This plate carries the outer bearing of a chained wheel axle and must move 13 mm toward the robot's end to tighten the chain.

Datum: axle centre, x toward the robot's end, z up. The plate lies against the inner faces of two slotted rails (slot 8, M6 nuts) at z = -68 and z = 85. A 30 mm post starts at x = 55.7 in the plane of those rails. A cross rail also starts at x = 55.7, inboard, with its top at z = -53. A chain guard ends at x = -109.

The bearing is a two-bolt flange unit with M10 bolts 90 mm apart; their 20 mm washers and nuts stand on the rail side. A 25 mm shaft collar passes through. Two ties to a second plate have 9.97 mm spigots at (-85, 52) and (31, -68). Two M6 bolts from the cross rail draw the lower tie toward +x; they tighten the chain and hold the plates against its pull.

Loads at the bearing: 2.6 kN vertical in a rut, 3.5 kN from chain pull and wheel thrust toward -x. Two a year.

The job is a flat plate that clamps to two rails and slides along them, so I use 6 mm 6061-T6, laser-cut. Only the two 10 mm spigot holes are reamed, because they line this plate up with its partner.

Four M6 screws sit at x = -80 and 8. Their holes are plain 6.6 mm: the nuts travel in the rail slots, so the plate needs no slots of its own.

The bearing bolts stand at 60 degrees. Laid level, a washer would reach 45 + 10 + 13 = 68 mm at full travel and hit the post at 55.7. Aslant it reaches 45.5. The foot stops at x = 41, which leaves 1.7 mm to the cross rail after the full 13 mm.

A 36 mm bore clears the collar. Two windows lighten the plate. Level with the axle, 90 × 6 = 540 mm² remains, so 2.6 kN gives about 5 MPa on average.

The part in FreeCAD (millimetres):

```python
"""Slide plate, drawn flat: y here is the brief's z, and the thickness lies evenly about z = 0."""

import math
import FreeCAD as App
import Part
from FreeCAD import Vector

RAIL = 30
BELLY, PANEL_T = 80, 2
FRAME_Z = BELLY + PANEL_T
LOW_Z = FRAME_Z + RAIL / 2
MID_Z = 250  # middle rails
M6_HOLE = 6.6
M10_HOLE = 11
AXLE_SLIDE = 13
TYRE_D = 330
AXLE_Z = TYRE_D / 2
PLATE_T = 6  # bearing plates
SLIDE_SCREWS_X = (-80, 8)
SPACER_AT = (-85, 52)
PLATE_FOOT = 54
SPIGOT_HOLE = 10
DRAW_X = 31
WINDOW_L = 76
WINDOW_W = 24
SLIDE_WINDOW, SLIDE_WINDOW_W, TOP_WINDOW = (-68, -10), 36, (-30, 58)
BEARING_BOLTS = 90
IDLE_TURN = 60
BEARING_HOLE = 36


def ring_of(diameter, count, start=0, at=(0, 0)):
    return [(at[0] + diameter / 2 * math.cos(a), at[1] + diameter / 2 * math.sin(a)) for a in (math.radians(start + 360 * k / count) for k in range(count))]


def holes(plate, points, diameter):
    """Cuts round holes in the plate."""
    return plate.cut([Part.makeCylinder(diameter / 2, PLATE_T, Vector(x, y, -PLATE_T / 2)) for x, y in points])


def slot(at, length, width, rotation=0):
    r = width / 2
    h = length / 2 - r
    z = -PLATE_T / 2
    a, b, c, d = Vector(-h, -r, z), Vector(h, -r, z), Vector(h, r, z), Vector(-h, r, z)
    outline = Part.Wire([
        Part.LineSegment(a, b).toShape(),
        Part.Arc(b, Vector(h + r, 0, z), c).toShape(),
        Part.LineSegment(c, d).toShape(),
        Part.Arc(d, Vector(-h - r, 0, z), a).toShape(),
    ])
    window = Part.Face(outline).extrude(Vector(0, 0, PLATE_T))
    window.rotate(Vector(0, 0, 0), Vector(0, 0, 1), rotation)
    window.translate(Vector(at[0], at[1], 0))
    return window


DRAW_AT = (DRAW_X, LOW_Z - AXLE_Z)
IDLE_FITS = [SPACER_AT, DRAW_AT]


def bearing_plate(foot, top, turn, fits, screws_x, rails):
    """Origin on the axle, x toward the nearer end of the robot; the foot clears the cross rail."""
    corners = [(-100, -81), (foot, -81), (foot, -45), (62, -30), *top]
    outline = Part.makePolygon([Vector(x, y, -PLATE_T / 2) for x, y in corners + corners[:1]])
    plate = Part.Face(outline).extrude(Vector(0, 0, PLATE_T))
    plate = plate.makeFillet(6, [e for e in plate.Edges if e.BoundBox.ZLength > PLATE_T / 2])
    plate = holes(plate, [(0, 0)], BEARING_HOLE)
    plate = holes(plate, ring_of(BEARING_BOLTS, 2, turn), M10_HOLE)
    plate = holes(plate, fits, SPIGOT_HOLE)
    return holes(plate, [(x, z - AXLE_Z) for x in screws_x for z in rails], M6_HOLE)


def idle_plate(top, rails):
    """It slides along its rails with its slot nuts."""
    plate = bearing_plate(PLATE_FOOT - AXLE_SLIDE, top, IDLE_TURN, IDLE_FITS, SLIDE_SCREWS_X, rails)
    return plate.cut(slot(SLIDE_WINDOW, WINDOW_L, SLIDE_WINDOW_W, rotation=90))


OUTER_TOP = [(62, 30), (48, 98), (-100, 98)]

plate = idle_plate(OUTER_TOP, (LOW_Z, MID_Z))
plate = plate.cut(slot(TOP_WINDOW, WINDOW_L, WINDOW_W))

result = plate
Part.show(result)
```
